Two satellite antennas stand upright on a survey drone's hull, one each side. Design the piece that holds one of them to the hull. The datum is the antenna's axis, on the hull's level top.

- The antenna is a 28 mm cylinder, 50.5 mm tall, 20 g. Its base has two M3 threads at x = ±9 mm, and its lead leaves at y = -9.5.
- The hull has four M3 inserts at x = ±15, y = ±13.
- Under the lead sits a rubber grommet, whose lip is 7 mm across and stands 1.2 mm proud of the hull.
- It lives outdoors in rain, sun and rotor vibration, from -10 to 50 °C.
- It must not screen the antenna.
- 240 a year.

Metal could screen the antenna, and 240 small pieces a year do not earn a mould, so I print it in black PA12.

The antenna is tall for its base, and two screws 18 mm apart would let it rock. A cup 10 mm high with a 28.4 mm bore steadies it. The cup's wall is 1.8 mm at the foot, and four small ribs brace it on the two sides where the plate reaches out.

The plate is 39 x 34 x 3 mm, just enough to surround the hull's four screws. Their heads stay clear of the cup, so the antenna can be screwed in first and the whole set down as one. The antenna's own screws come from below. They are countersunk, because the plate must lie flat on the hull. An 8 mm hole clears the grommet's lip.

The model, in CadQuery:

```python
"""Antenna foot."""

import cadquery as cq

CLEAR = {2.5: 2.9, 3: 3.4, 4: 4.5, 5: 5.5}  # clearance holes
GNSS_D = 28
FOOT_SCREWS = [(x, y) for x in (-15, 15) for y in (-13, 13)]
GNSS_SCREWS, GNSS_LEAD = [(-9, 0), (9, 0)], (0, -9.5)

part = (
    cq.Workplane("XY")
    .box(39, 34, 3, centered=(True, True, False))
    .edges("|Z")
    .fillet(4)
    .faces(">Z")
    .workplane()
    .pushPoints(FOOT_SCREWS)
    .hole(CLEAR[3])
    .faces(">Z")
    .workplane()
    .pushPoints([GNSS_LEAD])
    .hole(8)
    .faces("<Z")
    .workplane()
    .pushPoints(GNSS_SCREWS)
    .cskHole(CLEAR[3], 2 * 3.4, 90)
)

ring = (
    cq.Workplane("XZ")
    .polyline(
        [
            ((GNSS_D + 0.4) / 2, 3),
            ((GNSS_D + 4) / 2, 3),
            ((GNSS_D + 3.4) / 2, 13),
            ((GNSS_D + 0.4) / 2, 13),
        ]
    )
    .close()
    .revolve(360, (0, 0), (0, 1))
)
part = part.union(ring)

for side in (1, -1):
    for y in (-5, 5):
        rib = (
            cq.Workplane("XZ", origin=(0, y, 0))
            .polyline([(side * 15, 3), (side * 19.5, 3), (side * 15, 12)])
            .close()
            .extrude(0.8, both=True)
        )
        part = part.union(rib)

result = part
```
